The end of a robot joint is closed by a plastic cap that service staff take off and put back, and the seam must keep out dust and splashed water to IP54. The housing is a cylinder of 176 mm outside and 166 mm inside, cut off by a plane tilted 22° from square; the cap has the same outline and a 2.2 mm wall, and its screws pull it down on pillars that leave a gap of 1.35 mm, measured square to the seam. The six pillars stand in 7 mm holes in the housing's rim, 81 mm from its axis, with 3.5 mm of rim left outside them. Nothing may stand out past the housing, and 1000 are needed each year.

A thin plastic cap cannot press hard between its screws, so the seal has to be soft. I choose closed-cell silicone foam, 2 mm thick. The 1.35 mm gap squeezes it by a third, and the pillars stop it from being crushed further.

The tilted cut turns the round rim into an ellipse. The gasket follows it, 176 mm wide and 176 / cos 22° = 189.8 mm long. It is 3.3 mm wide at the short axis: more than the cap's 2.2 mm wall, and less than the 3.5 mm of rim outside the pillars' holes.

It is cut flat from self-adhesive sheet and stuck to the housing, so it stays in place when the cap comes off.

The model, in build123d:

```python
"""Cap gasket 40."""

import math
from dataclasses import dataclass
from build123d import *

PITCH = {2.5: 0.45, 3: 0.5, 4: 0.7, 5: 0.8, 6: 1}
BUTTON_HEAD = 0.55  # height of an ISO 7380 head, in thread diameters
PLAY = 0.06  # spigots and bonded seats, off the shaft's diameter


@dataclass(frozen=True)
class Coupling:
    """A spigot in a socket, clocked by a dowel, with a ring of radial screws on sunk flat seats under a band; z = 0 is the band's edge."""
    r: float  # outside
    band: float  # width of the band
    bore: float  # radius of the socket
    inner: float  # radius inside the spigot
    depth: float  # of the spigot's end
    screw: int
    length: int
    count: int
    screw_at: float  # with the lip, 1.5 diameters or more from the socket's mouth
    pin: int
    pin_length: int
    band_t: float = 1
    lip: float = 0  # the socket runs on so far under the skirt of the next joint

    seat = property(lambda c: c.r - c.band_t)  # radius under the band
    fit = property(lambda c: c.bore - PLAY / 2)  # radius of the spigot
    land = property(lambda c: c.depth + (4 if c.lip else 0))  # depth of a cast socket's thick wall
    pin_at = property(lambda c: c.pin + 1 - c.lip)
    pin_sunk = property(lambda c: c.pin_length - c.pin)
    slot_w = property(lambda c: c.pin + 0.02)
    slot_depth = property(lambda c: 2 * c.pin)
    floor = property(lambda c: c.seat - BUTTON_HEAD * c.screw)  # radius under the heads
    thread = property(lambda c: c.length - (c.floor - c.bore) + 2 * PITCH[c.screw])  # depth that the tap must reach


SEAM_40 = Coupling(r=88, band=12.5, bore=79, inner=69, depth=13, screw=6, length=12, count=28, screw_at=5.5, pin=4, pin_length=10, band_t=3, lip=4.5)
RIM_SLANT = 22
CAP_WALL = 2.2
CAP_SCREW_IN = 7  # cap screws, from the outside
GASKET_T = 2
GASKET_W = 3.3
SKIRT_PLAY = 1  # round the socket's lip and the output flange, on the diameter
SEAL_CLEAR = 0.5
INPUT_SHOULDER = 2
MAGNET_OVER = 2
PLATE_T = 7
PLATE_BOSS = 4
BRAKE_PILOT = 1
BEARING_W = 7
RING_T = 2
RING_HUB = 4
RING_GAP = 0.6
RING_CLEAR = 0.7
RETAIN_T = 1
BOARD_T = 1.6
BOARD_GAP = 3
GUARD_T = 3
GUARD_WALL = 3
GUARD_L = 14
GUARD_PILOT = 1.8
GUARD_FLANGE_W = 8


@dataclass(frozen=True)
class Module:
    size: int  # frame size of the gear
    output: Coupling
    # housing and cap
    axis: float  # height of the branch's axis
    branch: float  # axis to the far edge of the branch's band
    rim: float  # height of the cap's seam on the axis
    crown: float  # height of the cap's top on the axis
    edge: float  # radius of the cap's edge
    blend: float  # radius between barrel and branch
    cap_screws: tuple  # angle from the branch on each side, length of the pillar
    wall: float
    bulkhead: float
    pilot_d: float
    # strain wave gear
    ratio: int
    gear_d: float
    gear_t: float
    gear_pcd: float
    gear_screw: tuple  # thread, length, count
    seat: float  # height of the gear's rear face
    race_d: float  # pitch circle of its crossed rollers
    teeth: float  # width
    hub_d: float
    hub_pcd: float
    hub_screw: tuple
    hub_sink: float  # counterbore for these screws
    web: float  # of the output flange
    shoulder: float  # its rim, on which the socket's mouth bears
    seal: tuple  # track diameter, width
    input_d: float
    input_bore: float
    input_pcd: float
    input_screw: tuple
    input_end: float
    # motor
    stator_d: float
    gap_d: float
    stack: float
    winding: float
    slots: int
    poles: int
    lead_r: float
    lead_hole: float
    # shaft, bearing, brake, encoders, board
    journal: float
    bearing_d: float
    shaft_bore: float
    flats: float
    tube_d: float
    tube_bore: float
    brake_d: float
    brake_h: float
    brake_screw: tuple
    plate_screw: tuple
    screw_r: float  # of the screws in plate, carrier and board
    leg_screw: tuple
    leg_w: float
    tube_bearing: tuple  # bore, outside, width
    ring_d: float
    board_r: float
    board_bore: float
    bundle: float  # bore of the grommet, a tenth less than the bundle that it grips

    r = property(lambda m: m.output.r)
    cap_r = property(lambda m: m.r - CAP_SCREW_IN)
    skirt_d = property(lambda m: m.gear_d + SKIRT_PLAY)
    gear_tap = property(lambda m: m.gear_screw[1] - m.gear_t + 2)
    gear_z = property(lambda m: m.seat - m.gear_t)
    moat = property(lambda m: m.seat + m.gear_tap + 3 * PITCH[m.gear_screw[0]] + m.wall - 1)
    seal_z = property(lambda m: m.output.lip + m.shoulder + SEAL_CLEAR)
    seal_top = property(lambda m: m.seal_z + m.seal[1])
    flange_top = property(lambda m: m.seal_top + SEAL_CLEAR)
    rotor_z = property(lambda m: m.input_end + INPUT_SHOULDER)
    stack_z = property(lambda m: m.rotor_z + MAGNET_OVER)
    stack_top = property(lambda m: m.stack_z + m.stack)
    rotor_top = property(lambda m: m.stack_top + MAGNET_OVER)
    motor_room = property(lambda m: m.stack_top + m.winding + 1.5)
    deck = property(lambda m: m.motor_room + m.bulkhead)
    bearing_z = property(lambda m: m.deck - PLATE_BOSS)
    plate_top = property(lambda m: m.deck + PLATE_T)
    brake_z = property(lambda m: m.plate_top - BRAKE_PILOT)
    brake_r = property(lambda m: m.brake_d / 2 - 3.5)  # of its screws
    motor_ring_z = property(lambda m: m.brake_z + m.brake_h + RING_CLEAR)
    reader_z = property(lambda m: m.motor_ring_z + RING_T + RING_HUB + RING_GAP / 2)  # midway between the rings
    output_ring_z = property(lambda m: 2 * m.reader_z - m.motor_ring_z)
    roof_z = property(lambda m: m.output_ring_z + RING_CLEAR)
    tube_bearing_top = property(lambda m: m.roof_z + m.tube_bearing[2])
    roof_top = property(lambda m: m.tube_bearing_top + RETAIN_T)
    leg_r = property(lambda m: m.brake_d / 2 + 0.6)
    board_z = property(lambda m: m.roof_top + BOARD_GAP)
    board_top = property(lambda m: m.board_z + BOARD_T)
    headroom = property(lambda m: m.crown - CAP_WALL - m.board_top)
    ring_seat = property(lambda m: m.flats - 0.5)
    tube_seat = property(lambda m: m.tube_bearing[0])
    web_z = property(lambda m: -m.web)
    rotor_bearing = property(lambda m: (m.journal, m.bearing_d, BEARING_W))
    guard_d = property(lambda m: m.tube_bore + 2 * GUARD_WALL)
    guard_screw_r = property(lambda m: (m.guard_d + GUARD_FLANGE_W) / 2)
    guard_floor = property(lambda m: m.web_z + GUARD_T - 1)
    guard_z = property(lambda m: m.web_z + GUARD_PILOT)
    front_grommet_z = property(lambda m: m.guard_z - GUARD_L + BOARD_T)


LARGE = Module(
    size=40, output=SEAM_40, axis=101, branch=125, rim=163, crown=200, edge=8, blend=5, cap_screws=((30, 10), (90, 30), (150, 50)), wall=5, bulkhead=7, pilot_d=70,
    ratio=160, gear_d=170, gear_t=33, gear_pcd=158, gear_screw=(6, 45, 12), seat=55, race_d=133, teeth=17, hub_d=135, hub_pcd=118, hub_screw=(6, 20, 16), hub_sink=0,
    web=11, shoulder=3, seal=(161, 4), input_d=64, input_bore=46, input_pcd=56, input_screw=(4, 35, 6), input_end=63,
    stator_d=130, gap_d=86, stack=25, winding=6.5, slots=24, poles=20, lead_r=56, lead_hole=11,
    journal=45, bearing_d=58, shaft_bore=38, flats=42, tube_d=36, tube_bore=32, brake_d=102, brake_h=20, brake_screw=(3, 20, 4), plate_screw=(4, 14, 4),
    screw_r=57, leg_screw=(3, 40, 4), leg_w=32, tube_bearing=(35, 44, 5), ring_d=60, board_r=62, board_bore=20, bundle=5.5)
m = LARGE

stretch = 1 / math.cos(math.radians(RIM_SLANT))
with BuildPart() as gasket:
    with BuildSketch():
        Ellipse(m.r * stretch, m.r)
        Ellipse((m.r - GASKET_W) * stretch, m.r - GASKET_W, mode=Mode.SUBTRACT)
    extrude(amount=GASKET_T)

result = gasket.part
```
